A thin-walled vacuum chamber needs a stiff belt round its middle. This part is the belt's length across the roof, and again under the floor: 1,600 a year. Sizes in mm from the middle of the roof's outer face.
- Chamber: 316L, 425 wide and 362 high outside, R23 corners, each side up to 1 off; up to 250 °C.
- It supports a 236 wide band of wall against 0.101 N/mm², or 24 N per mm of length.
- Upright channels on the chamber's sides, 120 wide and 35 high, end 23 below the roof's face; the belt must close into a frame with them.
- A diagonal gusset, 115.8 wide, stands on each rounded corner inside the belt.
- Room: 128 between heater pads, 40 up to the insulation, 37 down to the rails under the floor, 249 to each side.
- The chamber, about 34 kg (estimated), is lifted by the upper one.

The belt must work as a closed frame, so the corners matter most. I fold a channel 120 × 35 mm from 2 mm 304 and shut its ends. At the ends its legs run 23 mm down past the roof, as knees round the chamber's corners. The joint to the side channels then lies beyond the curve. The cut-out for the chamber is 427 mm wide, which takes a box 1 mm out on each side.

With the wall beneath it the section has about 9,000 mm³. Even as a simple beam it sees 24 × 419² / 8 / 9,000 = 59 MPa. The knees see more, an estimated 85 MPa, still to be tested.

304 grows nearly as much as the 316L chamber. Mild steel would lag by about 425 × 4.5×10⁻⁶ × 230 = 0.4 mm and strain the welds.

Holes of 8 mm in the legs let the gussets be plug welded from outside. Sling holes of 10 mm sit 130 mm from the middle, where the frame bends little.

The model, in FreeCAD:

```python
"""Long stiffener. Its ends are folded shut, and its legs reach round the chamber's corners as knees: with the side stiffeners it makes a closed frame.
Slung by the holes in its legs, which lie where it is bent least, the chamber hangs level."""

import math
import FreeCAD as App
import Part
from FreeCAD import Vector

CHAMBER_W = 419
CHAMBER_H = 356
WALL = 3
CORNER_R = 20
BOX_PLAY = 1  # on each side: what the folded and welded box may be off its size
OUT_W, OUT_H, OUT_R = CHAMBER_W + 2 * WALL, CHAMBER_H + 2 * WALL, CORNER_R + WALL
CHANNEL_H = 35
CHANNEL_T = 2
BELT_W = 120
SLING_D = 10
SLING_RISE = 19
SLING_X = 130
PLUG_WELD_D = 8
GUSSET_L = (OUT_R + CHANNEL_H - 2 * CHANNEL_T) * math.sqrt(2) + CHANNEL_T * math.cos(math.radians(30)) - OUT_R

X, Y = Vector(1, 0, 0), Vector(0, 1, 0)


def trough(width, depth, t, across, along, reach):
    """A U channel: the outside of its floor on z = 0, its legs down to -depth, with bends of inside radius t."""
    half = width / 2
    bend = half - 2 * t  # the middle of the bend, at z = -2 * t

    def at(u, z):
        return across * u + Vector(0, 0, z)

    def line(a, b):
        return Part.LineSegment(at(*a), at(*b)).toShape()

    def arc(a, b, side, r):
        k = r * math.sqrt(0.5)
        return Part.Arc(at(*a), at(side * (bend + k), -2 * t + k), at(*b)).toShape()

    section = Part.Wire([
        line((-half, -depth), (-half, -2 * t)),
        arc((-half, -2 * t), (-bend, 0), -1, 2 * t),
        line((-bend, 0), (bend, 0)),
        arc((bend, 0), (half, -2 * t), 1, 2 * t),
        line((half, -2 * t), (half, -depth)),
        line((half, -depth), (half - t, -depth)),
        line((half - t, -depth), (half - t, -2 * t)),
        arc((half - t, -2 * t), (bend, -t), 1, t),
        line((bend, -t), (-bend, -t)),
        arc((-bend, -t), (-half + t, -2 * t), -1, t),
        line((-half + t, -2 * t), (-half + t, -depth)),
        line((-half + t, -depth), (-half, -depth)),
    ])
    return Part.Face(section).translated(along * -reach).extrude(along * (2 * reach))


def block(xs, ys, zs):
    return Part.makeBox(*(abs(b - a) for a, b in (xs, ys, zs)), Vector(min(xs), min(ys), min(zs)))


def about(size, middle=0):
    return middle - size / 2, middle + size / 2


def pan(w, h, depth, t):
    """A sheet with its face on z = 0 and four flanges folded down, lapped at the corners."""
    sheet = trough(w, depth, t, X, Y, h / 2 - 2 * t)
    others = [trough(h, depth, t, Y, X, w / 2 - 2 * t)]
    for s in (-1, 1):
        others.append(block((s * w / 2, s * (w / 2 - t)), about(h), (-depth, -2 * t - 0.5)))
        others.append(block(about(w - 2 * t - 0.4), (s * h / 2, s * (h / 2 - t)), (-depth, -2 * t - 0.5)))
    return sheet.multiFuse(others).removeSplitter()


def hole(d, x, z):
    return Part.makeCylinder(d / 2, 2 * BELT_W, Vector(x, -BELT_W, z), Y)


plug = (OUT_R + GUSSET_L / 2) * math.cos(math.radians(45))
part = pan(OUT_W + 2 * CHANNEL_H, BELT_W, CHANNEL_H + OUT_R, CHANNEL_T).translated(Vector(0, 0, CHANNEL_H))

chamber = block(about(OUT_W + 2 * BOX_PLAY), (-BELT_W, BELT_W), (-OUT_H, 0))
corners = [e for e in chamber.Edges
           if abs(e.CenterOfMass.z) < 0.001 and abs(e.CenterOfMass.y) < 0.001]
cuts = [chamber.makeFillet(OUT_R, corners)]
for s in (-1, 1):
    cuts.append(hole(SLING_D, s * SLING_X, SLING_RISE))
    cuts.append(hole(PLUG_WELD_D, s * (OUT_W / 2 - OUT_R + plug), plug - OUT_R))

result = part.cut(cuts).removeSplitter()
Part.show(result)
```
